Background: a slip ring in a grain bin sits inside a 160 mm round drum that turns slowly about a fixed 38 mm pipe. This part closes the drum's top and carries it.

Positions are x, y in mm from the pipe axis.
- Slip ring housing below: three posts for M5 screws, radius 42, at 20°, 140° and 260°.
- Two M6 tie rods that hold the drum up: (-58, -13) and (58, 13).
- M8 rod that turns the drum: (28.1, 55.2).
- M25 conduit elbow: (38, -32), with a 34 mm collar.
- A rubber lip seal on the pipe runs on the top face, 52 mm across.
- The drum's rim has an edge seal 162.4 mm across.
- An M4 earth screw is needed.
- Load: about 1 kg, plus the conduit's tug.
- Condensation drips from the roof.
- 150 a year.

Water from above decides the diameter. At 190 mm the lid overhangs the drum's edge seal by nearly 14 mm all round, so drips fall clear of the joint. The holes need seals of their own: water lying on the flat lid would seep under plain nuts and screw heads and through the six clearance holes onto the slip ring. So the three post screws and the three rods have bonded sealing washers on the top face. The rods' nuts have nylon inserts, which keep water out of their threads, and the earth screw, put in from below, gets a dab of neutral-cure silicone over its end.

The load is small, so 4 mm aluminium 5052 is enough. It needs no coating in damp air, gives the lip seal a smooth face and holds an M4 thread for the earth screw. One flat laser-cut disc includes every opening.

The centre hole is 41 mm, 1.5 mm clear of the pipe all round, and leaves a flat ring for the 52 mm seal. The holes are 5.5 mm for the posts, 6.6 for the tie rods, 9 for the turning rod and 25.3 for the elbow. The elbow's collar stays nearly 7 mm outside the seal's track.

The model, in OpenSCAD:

```openscad
// Drum lid.

$fn = 192;

LID_D = 190;
LID_T = 4;
CAN_HOLE = 41;
TIE_RODS = [[-58, -13], [58, 13]];
ELBOW_AT = [38, -32];
POST_R = 42;
POST_ANGLES = [20, 140, 260];
LID_EARTH = [-45, 45];
WINDOW_R = 62;
SENSOR_ANGLE = 63;
SENSOR_AT = WINDOW_R * [cos(SENSOR_ANGLE), sin(SENSOR_ANGLE)];
POSTS = [for (a = POST_ANGLES) POST_R * [cos(a), sin(a)]];
GLAND_PLAY = 0.3;
M5_CLEAR = 5.5;
M6_CLEAR = 6.6;
M8_CLEAR = 9;

// Round holes at the given points.
module holes(points, d) {
    for (p = points)
        translate(p) circle(d = d);
}

linear_extrude(LID_T)
difference() {
    circle(d = LID_D);
    circle(d = CAN_HOLE);
    // on the top face, bonded washers seal the rods and post screws, and silicone the earth screw
    holes(TIE_RODS, M6_CLEAR);
    holes([SENSOR_AT], M8_CLEAR);  // torque rod
    holes(POSTS, M5_CLEAR);
    holes([ELBOW_AT], 25 + GLAND_PLAY);
    holes([LID_EARTH], 4);
}
```
